An autonomous cart's wheel rockers swing on short cross shafts. Each shaft's outer end sits in a side rib of the welded frame. This part holds its inner end, under a cross beam.

- Datum: the shaft's axis. The shaft runs at 19.96 mm diameter and must line up with the rib's hole.
- The beam's flat underside is 82 mm above the axis; the beam is 40 mm wide along the cart. Its corners are rounded to 4.5 mm, so the flat is 31 mm wide.
- The shaft is kept by a small plate on the inner face, whose M6 screw sits 30 mm straight above the axis.
- The rocker's bush flange runs 0.5 mm from the outer face.
- Worst loads at the shaft: 3 kN up or down, 1.5 kN fore and aft, 0.5 kN sideways.
- The shaft is drawn out by hand for service.
- 240 a year.

The sideways push decides the thickness, because it bends the lug flatwise over the full 82 mm up to the beam. In 8 mm S235, 40 mm wide like the beam, 0.5 kN x 82 mm gives 96 MPa. Fore and aft adds 58 and the upright load 9, so 163 MPa even if all act together, against a yield of 235. But only 31 mm of the lug's top edge touches the beam, between the rounded corners. Welded on that width alone, it would see 124, 96 and 12, or 232 MPa, with nothing in hand. So the welds along both faces must run out to the full 40 mm and fill the gaps at the corners.

The outline is a plain strip with a round end about the shaft. That leaves 10 mm of metal round the 20 mm hole, and one laser cut makes it.

The 20 mm hole is reamed together with the rib's after welding, since welding pulls both out of line. The laser therefore cuts both at 19 mm; the model shows the finished 20. The M6 thread is tapped straight into the plate, and its 8 mm depth is more than the screw's diameter.

The model, in build123d:

```python
"""Pivot lug. Carries the inner end of a pivot shaft, and is reamed in line with the rib.
Drawn lying on its inner face, about the shaft's axis: y is up and z points outward. PIVOT_Z and BEAM_Z are heights above the floor"""

from build123d import *

PIVOT_Z = 73
SHAFT_D = 20
LUG_T = 8
FLAG_ARM = 30
BEAM_W = 40
BEAM_Z = 155
CUT = Mode.SUBTRACT


def holes(places, d, depth=16):
    with Locations(*places):
        Cylinder(d / 2, depth, align=(Align.CENTER, Align.CENTER, Align.MAX), mode=CUT)


half = BEAM_W / 2
with BuildPart() as part:
    with BuildSketch():
        Circle(half)
        Rectangle(BEAM_W, BEAM_Z - PIVOT_Z, align=(Align.CENTER, Align.MIN))
    extrude(amount=LUG_T)
    holes([Pos(0, 0, LUG_T)], SHAFT_D)
    holes([Pos(0, FLAG_ARM, LUG_T)], 6)

result = part.part
```
